- Base of a two-SSD adapter for a 3.5 inch bay. It carries the connectors and drives and wires them: 16 GT/s pairs, 4.45 A at 12 V.
- Datum: middle of the connector edge; x right, y back, mm.
- Socket mouths: y 31. The drive cases behind them span x ±34.7, end at y 139.9 and hang 1.7 below the top face.
- Standoffs, 3.5 across, M2 screws from below: x ±4.6, ±31.1; y 142.
- Socket pegs, 1 across: x −31.05, −11.85, 4.65, 23.85; y 24.5.
- Soldered legs, 0.3 x 1 (long in y), reaching 2.3 down: x −31.75, −11.15, 3.95, 24.55 at y 27.7; x −40.2, −27.1, −4.5, 8.6 at y 3 and 6.4; x 13.5, 40.3 at y 7.1.
- Bay screws, 6-32: x ±47.625; y 47.2, 91.65.
- Fan screws, M4: x ±41.25; y 39.25, 121.75.
- Fan lead: two soldered wires.
- Room: 101.6 x 147.
- 3,000 a year.

Fast pairs and a 4.45 A feed call for a multilayer circuit board, so the same piece can be the frame. I choose four-layer FR4, 1.6 mm thick, drilled, plated and routed to 101 x 146 mm. The legs then stand 0.7 mm out below for soldering.

The cases hang below the top face, so a 72.5 x 108.5 mm window clears them by 1.5 mm at the sides. It starts at y 31.5, just past the socket mouths, and ends at y 140. That is only 0.1 mm behind the longest case, but the standoffs' front edges are at 140.25 and need board under them. With the router's usual tolerance of 0.2 mm the edge could come out at 139.8 and foul that case by 0.1 mm. So I hold this edge to y 140 +0.2/−0 and have the two tab stubs there filed flush; the edge then clears the longest case by at least 0.1 mm and still stops at least 0.05 mm short of the standoffs. A 6 mm crossbar remains.

Plated slots of 0.6 x 1.4 mm give the legs about 0.15 mm of play all round. Holes are 1.2 mm for the pegs, 2.2 for M2, 3.8 for 6-32 and 4.5 for the fan. Two 1 mm holes take its lead.

Inside corners have the router's 0.5 mm radius. Small reliefs, 0.3 mm into the window's edge, mark the ends of three break-off tabs.

The model, in FreeCAD:

```python
"""Board."""

import FreeCAD as App
import Part
from FreeCAD import Vector

BOARD_W, BOARD_L, BOARD_T = 101, 146, 1.6
WINDOW_W, WINDOW_FRONT, WINDOW_BACK, ROUTER_R = 72.5, 31.5, 140, 0.5  # back edge +0.2/-0, its tab stubs filed flush, to clear the drive cases
TAB_W, TAB_RELIEF = 6, 0.3  # the router's reliefs at both ends of each break-off tab
TABS_BACK, TAB_SIDE = (-2.7, 6.1), 133.5
BAY_ACROSS = 95.25
BAY_ALONG = 44.45
BAY_FRONT = 47.2
BAY_HOLE = 3.8
FAN_SQUARE = 82.5
FAN_Y = 80.5
FAN_HOLE = 4.5
OUTLET_X = 34.5
OUTLET_Y = 16.2
OUTLET_PITCH = 2.5
OUTLET_HOLE = 1
LEG_SLOT = (0.6, 1.4)
DRIVE_PITCH, CARD_OFFSET = 35.7, -3.6
TAIL_HOLES = 26.5
TAIL_Y = 142
TAIL_HOLE = 2.2
SOCKET_Y = 20
HOLD_X = 10.3
HOLD_Y = 7.7
PEG_X = 9.6
PEG_Y = 4.5
PEG_HOLE = 1.2
PORT_OFFSET, PORT_Y = -12.2, -0.2  # proud by the router's tolerance, so that the plug's grip clears the board's edge
PORT_W = 13.4
SHELL_T = 0.3
PORT_LEG_X, PORT_LEGS_Y = (PORT_W - SHELL_T) / 2, (3.2, 6.6)
POWER_X = 26.9
POWER_Y = 0.4
POWER_LOCK_X = 13.4
POWER_LOCK_Y = 6.7
DRIVES_X = [DRIVE_PITCH / 2, -DRIVE_PITCH / 2]
SOCKETS = [(x + CARD_OFFSET, SOCKET_Y) for x in DRIVES_X]
PORTS = [(x + PORT_OFFSET, PORT_Y) for x, _ in SOCKETS]
POSTS = [(x + side * TAIL_HOLES / 2, TAIL_Y) for x in DRIVES_X for side in (1, -1)]
BAY_HOLES = [(side * BAY_ACROSS / 2, BAY_FRONT + n * BAY_ALONG) for side in (1, -1) for n in (0, 1)]
FAN_HOLES = [(side * FAN_SQUARE / 2, FAN_Y + end * FAN_SQUARE / 2) for side in (1, -1) for end in (1, -1)]
OUTLET_HOLES = [(OUTLET_X + side * OUTLET_PITCH / 2, OUTLET_Y) for side in (1, -1)]
SOCKET_PEGS = [(side * PEG_X, PEG_Y) for side in (1, -1)]
SOCKET_LEGS = [(side * HOLD_X, HOLD_Y) for side in (1, -1)]
PORT_LEGS = [(side * PORT_LEG_X, y) for side in (1, -1) for y in PORT_LEGS_Y]
POWER_LEGS = [(side * POWER_LOCK_X, POWER_LOCK_Y) for side in (1, -1)]


def spread(origins, points):
    return [(x + u, y + v) for x, y in origins for u, v in points]


def cylinders(places, r):
    return [Part.makeCylinder(r, BOARD_T, Vector(x, y, 0)) for x, y in places]


def leg_slot(x, y):
    r = LEG_SLOT[0] / 2
    h = LEG_SLOT[1] / 2 - r
    outline = [
        Part.LineSegment(Vector(x + r, y - h, 0), Vector(x + r, y + h, 0)),
        Part.Arc(Vector(x + r, y + h, 0), Vector(x, y + h + r, 0), Vector(x - r, y + h, 0)),
        Part.LineSegment(Vector(x - r, y + h, 0), Vector(x - r, y - h, 0)),
        Part.Arc(Vector(x - r, y - h, 0), Vector(x, y - h - r, 0), Vector(x + r, y - h, 0)),
    ]
    return Part.Face(Part.Wire([g.toShape() for g in outline])).extrude(Vector(0, 0, BOARD_T))


def board_blank():
    window = Part.makeBox(WINDOW_W, WINDOW_BACK - WINDOW_FRONT, BOARD_T, Vector(-WINDOW_W / 2, WINDOW_FRONT, 0))
    window = window.makeFillet(ROUTER_R, [e for e in window.Edges if e.BoundBox.ZLength > BOARD_T / 2])
    back = spread([(x, WINDOW_BACK + TAB_RELIEF - ROUTER_R) for x in TABS_BACK], [(-TAB_W / 2, 0), (TAB_W / 2, 0)])
    side = spread([(ROUTER_R - TAB_RELIEF - WINDOW_W / 2, TAB_SIDE)], [(0, -TAB_W / 2), (0, TAB_W / 2)])
    reliefs = cylinders(back + side, ROUTER_R)
    return Part.makeBox(BOARD_W, BOARD_L, BOARD_T, Vector(-BOARD_W / 2, 0, 0)).cut(window).cut(reliefs)


legs = spread(SOCKETS, SOCKET_LEGS) + spread(PORTS, PORT_LEGS) + spread([(POWER_X, POWER_Y)], POWER_LEGS)
board = board_blank().cut([leg_slot(x, y) for x, y in legs])
for places, d in ((BAY_HOLES, BAY_HOLE), (FAN_HOLES, FAN_HOLE), (POSTS, TAIL_HOLE),
                  (OUTLET_HOLES, OUTLET_HOLE), (spread(SOCKETS, SOCKET_PEGS), PEG_HOLE)):
    board = board.cut(cylinders(places, d / 2))

result = board
Part.show(result)
```
